Design the upright shaft that turns a carousel of beakers. z = 0 is the underside of the lower bearing.

- Two 6000 bearings, bore 10 and width 8, have their undersides at z = 0 and z = 44. Inner rings are 15.1 mm outside. A ring of 22.5 mm bore surrounds the shaft between them.
- The drive wheel, bore 10, sits from z = -19 to -0.5. A 3 mm cross pin along x at z = -14, 0.8 mm off the axis toward -y, drives it.
- The carousel's hub, bore 10, sits from z = 52 to 71.8. An M4 set screw at z = 60.5 holds it; it enters from +x, which keeps the beakers in step with the wheel. Nothing may rise above the hub.
- An earthing spring presses with 0.7 N on the middle of the lower end, at z = -23.5.

Torque reaches 1.3 N m. A jam on the carousel adds 4.4 N m of bending at the hub. Salt solution may drip on it. Quantity: 50 a year.

The lower end is an electrical contact and drips are possible, so the shaft is stainless 303, turned from bright bar in a collet.

It is 93.5 mm long. The bearing seats are 10.01 mm, a light press in the inner rings. Both ends are 9.97 mm, so bearings, wheel and hub slide over them without force. Between the seats the shaft is 13 mm: the shoulders locate both inner rings, stay below their 15.1 mm outside and clear the surrounding ring.

At the hub 4.4 N m gives 32 x 4,400 / (π x 9.97³) = 45 N/mm² on the round section, and under 50 at the flat. The flat is 8 mm long and 4.4 mm from the axis. The set screw seats on it, and its burr cannot jam the hub.

The 3 mm cross hole is drilled in a jig, 0.8 mm off the axis like the wheel's, so the wheel goes on one way round only. The lower end is plain and flat for the earthing spring.

CAD program (FreeCAD, mm):

```python
"""Carousel shaft. The lower end, at z = -23.5 in the brief, lies on z = 0. The heights in the constants count from the bench, 34 mm below the lower bearing."""

import FreeCAD as App
import Part
from FreeCAD import Vector

CHAMFER = 0.5
BEARING_BORE = 10
BEARING_W = 8
LOWER_BEARING_Z, UPPER_BEARING_Z = 34, 78
SHAFT_LOW, SHAFT_TOP, SHAFT_MID_D, SHAFT_SEAT_D, SHAFT_END_D = 10.5, 104, 13, 10.01, 9.97  # seats 10 m5
FLAT_AT, FLAT_L = 4.4, 8
HUB_Z = UPPER_BEARING_Z + BEARING_W
HUB_SET_Z = 94.5
PIN_D = 3
PIN_Y = -0.8
PIN_Z = 20
RIGHT = Vector(1, 0, 0)


def turned(*outline):
    """A body of revolution about z through (radius, z) corners."""
    points = [Vector(r, 0, z) for r, z in outline]
    profile = Part.Face(Part.makePolygon(points + points[:1]))
    return profile.revolve(Vector(0, 0, 0), Vector(0, 0, 1), 360)


SHAFT_STEPS = [LOWER_BEARING_Z, LOWER_BEARING_Z + BEARING_W, UPPER_BEARING_Z, HUB_Z]

a, b, c, d, top = (z - SHAFT_LOW for z in (*SHAFT_STEPS, SHAFT_TOP))
end, seat, mid = SHAFT_END_D / 2, SHAFT_SEAT_D / 2, SHAFT_MID_D / 2
shaft = turned((0, 0), (end - CHAMFER, 0), (end, CHAMFER), (end, a - CHAMFER), (seat, a), (seat, b), (mid, b), (mid, c), (seat, c), (seat, d),
               (end, d + CHAMFER), (end, top - CHAMFER), (end - CHAMFER, top), (0, top))
flat = Part.makeBox(2, BEARING_BORE, FLAT_L,
                    Vector(FLAT_AT, -BEARING_BORE / 2, HUB_SET_Z - SHAFT_LOW - FLAT_L / 2))
pin_hole = Part.makeCylinder(PIN_D / 2, 2 * SHAFT_MID_D,
                             Vector(-SHAFT_MID_D, PIN_Y, PIN_Z - SHAFT_LOW), RIGHT)
shaft = shaft.cut(flat).cut(pin_hole)

result = shaft
Part.show(result)
```
